The job is a chain wheel for a toy truck's main shaft, which must turn at two thirds of the speed of the 16-tooth wheel above it. The bought link chain runs on module 1 gear teeth, one link to each gap. Its side plates are 4.2 mm apart inside and reach to 11 mm from the shaft's axis.

The shaft is an aluminium cross axle, 4.8 mm across with 1.8 mm ribs. Two such wheels sit side by side on it, each with its own chain, in a bay 16.2 mm wide between two bricks. With the motors stalled each chain pulls 30 N, which is 0.36 N m on the shaft. The truck reverses often. It is dry and indoors. Two wheels a year.

Two thirds of the speed from 16 teeth makes 24, so the pitch diameter is 24 mm. The teeth are 3.8 mm wide, which leaves the chain's plates 0.2 mm each side. A hub 7.8 mm long fills one wheel's half of the bay and keeps the chains 8 mm apart without spacers.

The hub also spreads the torque. 0.36 N m on four ribs at a mean radius of 1.8 mm is 50 N each, and over a flank of about 0.87 by 7.2 mm that is 8 MPa, which printed PA12 carries easily. The cross hole is 0.05 mm tight, so the wheel stays where it is pushed.

Between hub and rim a 1.6 mm web is enough, with four bossed 5.1 mm holes in it. The bosses stay within 9.9 mm of the axis, clear of the chain. The wheel is printed with its axis upright, so that it comes out round.

The model, in FreeCAD:

```python
"""Gear 24."""

import math
import FreeCAD as App
import Part
from FreeCAD import Vector

P = 8  # stud and hole pitch
GAP = 0.1  # every element stays this far inside its grid cell
HOLE_D = 5.1  # the system's pin hole is 4.9, but a sintered axle needs 0.3 of play in it
BEAM_T = 7.8
AXLE_D, RIB, RIB_ROOT = 4.8, 1.8, 0.45
GRIP = 0.05  # interference of studs, axles and friction pins: 1 % of strain
LEAD = 0.3  # lead-in chamfers
MODULE, PRESSURE, ADDENDUM, DEDENDUM, BACKLASH = 1, 20, 0.85, 1, 0.24
ROOT_ROOM = 0.15  # further depth between the teeth, on all gears whose hub leaves room for it
FACE, HUB_D = 3.8, 6.8


def polar(r, degrees, z=0.0):
    return Vector(r * math.cos(math.radians(degrees)), r * math.sin(math.radians(degrees)), z)


def cross(less=0.0, z=0.0):
    """Section of a Technic cross axle; less is the grip of a hole for it."""
    r, h = (AXLE_D - less) / 2, (RIB - less) / 2
    end = math.sqrt(r**2 - h**2)
    foot = h + RIB_ROOT
    mid = foot - RIB_ROOT * math.sqrt(0.5)
    arm = [(end, -h), (r, 0), (end, h), (foot, h), (mid, mid), (h, foot), (h, end)]
    edges = []
    for k in range(4):
        turn = App.Rotation(Vector(0, 0, 1), 90 * k)
        p = [turn.multVec(Vector(x, y, z)) for x, y in arm]
        edges += [
            Part.Arc(p[0], p[1], p[2]).toShape(),
            Part.LineSegment(p[2], p[3]).toShape(),
            Part.Arc(p[3], p[4], p[5]).toShape(),
            Part.LineSegment(p[5], p[6]).toShape(),
        ]
    return Part.Wire(edges)


def axle_socket(depth):
    """Technic axle hole from z = 0 up to its mouth, which has a lead-in all round."""
    mouth = cross(GRIP - 2 * LEAD, depth)
    shaft = Part.Face(cross(GRIP)).extrude(Vector(0, 0, depth - LEAD))
    lead_in = Part.makeLoft([cross(GRIP, depth - LEAD), mouth], True, True)
    return shaft.multiFuse([lead_in, Part.Face(mouth).extrude(Vector(0, 0, GAP))])


def axle_hole(length=BEAM_T):
    """Technic axle hole along Z, with a lead-in at both ends."""
    socket = axle_socket(length / 2)
    return socket.fuse(socket.rotated(Vector(0, 0, 0), Vector(1, 0, 0), 180)).removeSplitter()


def teeth(count, z=0.0):
    """Outline of a spur gear with a tooth on +x; each flank is an arc through its involute."""
    pitch = MODULE * count / 2
    base, tip, root = pitch * math.cos(math.radians(PRESSURE)), pitch + ADDENDUM, pitch - DEDENDUM - ROOT_ROOM
    involute = lambda r: math.degrees(math.tan(math.acos(base / r)) - math.acos(base / r))
    half = lambda r: 90 / count - math.degrees(BACKLASH / 4 / pitch) + involute(pitch) - involute(r)
    flank = [(r, half(r)) for r in (base, (base + tip) / 2, tip)]
    foot = half(base)
    edges = []
    for k in range(count):
        at = 360 * k / count
        rise = [polar(r, at - a, z) for r, a in flank]
        fall = [polar(r, at + a, z) for r, a in reversed(flank)]
        start, end = polar(root, at - foot, z), polar(root, at + foot, z)
        edges += [
            Part.LineSegment(start, rise[0]).toShape(),
            Part.Arc(*rise).toShape(),
            Part.LineSegment(rise[-1], fall[0]).toShape(),
            Part.Arc(*fall).toShape(),
            Part.LineSegment(fall[-1], end).toShape(),
            Part.LineSegment(end, polar(root, at + 360 / count - foot, z)).toShape(),
        ]
    return Part.Face(Part.Wire(edges))


def cylinder(r, height, center=Vector(0, 0, 0)):
    """Upright cylinder, centred on a point."""
    return Part.makeCylinder(r, height, center - Vector(0, 0, height / 2))


count = 24
holes = [polar(6.4, 45 + 90 * k) for k in range(4)]

part = teeth(count, -FACE / 2).extrude(Vector(0, 0, FACE))
rim = MODULE * count / 2 - DEDENDUM - 1.4
part = part.cut([cylinder(rim, 2.2, Vector(0, 0, z)) for z in (FACE / 2, -FACE / 2)])

hub = cylinder(HUB_D / 2, BEAM_T)
bosses = [cylinder(HUB_D / 2 + GAP, FACE + 2, p) for p in holes]
part = part.multiFuse([hub] + bosses).removeSplitter()

part = part.cut([cylinder(HOLE_D / 2, P, p) for p in holes])
part = part.cut(axle_hole())

result = part.removeSplitter()
Part.show(result)
```
